Between a robot's wheel and the arm that carries it, a fixed shaft of 25 mm is exposed. We need a piece on that shaft that sets the distance and protects the wheel's shaft seal from mud and jets of dirt.

Measure along the shaft from the arm's flat face, at 0, toward the wheel. The arm's face is 50 mm wide. The shaft is round, 25 mm, from 0 on. The wheel's rotating boss, 52 mm across, begins at 11 and has the seal in its end. At 32 the boss steps out to a flat ring of 110 mm, which also rotates. Nothing fixed may touch boss or ring, and the piece must not creep along the shaft when a skidding tyre pushes sideways with about 500 N. In the steered positions a body wall passes close by, so stay within 72 mm across. It is in full view. 100 a year.

I make the spacer and the mud shield one piece: a cup over the rotating boss. It is turned from 6061 bar in two set-ups and painted outside.

The cup is 54 mm across inside, 1 mm clear of the boss all round, and its floor at 9.5 mm leaves 1.5 mm at the boss's end. The rim stops at 30.5, 1.5 mm short of the rotating ring. Dirt has to travel almost 20 mm back along the boss, through a 1 mm gap, to reach the seal.

The solid end, 9.5 mm long, is bored to 24.95 and pressed on the shaft. With 0.05 mm of interference I estimate a grip of 4 kN or more, against the 500 N of a skid. Its face meets the arm and sets the wheel's distance.

Outside it is 65 mm across, with a wall of 5.5 mm round the cup. A collar of 70 mm stiffens the open rim and stays within the 72.

CAD program (CadQuery, mm):

```python
"""Stub."""

import cadquery as cq

TRACK = 560
KING_X = 150
SCRUB = TRACK / 2 - KING_X
PRESS = 0.05
LEAD = 0.5
NECK_X = 58
STUB_R, STUB_Z, STUB_COLLAR, STUB_CUP = 32.5, (NECK_X - SCRUB, -41.5), (35, 5), (27, -62.5)
SHAFT_D = 25


def make_stub():
    """It covers the hub's seal and sets the wheel's distance from the arm.

    z = 0 is the tyre's middle; the arm's face lies at z = -72, and z grows toward the wheel.
    """
    bore, collar_z = (SHAFT_D - PRESS) / 2, STUB_Z[1] - STUB_COLLAR[1]
    return (
        cq.Workplane("XZ")
        .polyline([
            (bore, STUB_Z[0]),
            (STUB_R, STUB_Z[0]),
            (STUB_R, collar_z - 2),
            (STUB_COLLAR[0], collar_z),
            (STUB_COLLAR[0], STUB_Z[1]),
            (STUB_CUP[0], STUB_Z[1]),
            STUB_CUP,
            (bore, STUB_CUP[1]),
        ])
        .close()
        .revolve(360, (0, 0, 0), (0, 1, 0))
        # both ends of the bore
        .edges(cq.selectors.RadiusNthSelector(0)).chamfer(LEAD)
        # the collar's rim, inside and out
        .faces(">Z").edges().chamfer(LEAD)
        # the outer edge at the arm
        .faces("<Z").edges(cq.selectors.RadiusNthSelector(-1)).chamfer(1.5)
    )


result = make_stub()
```
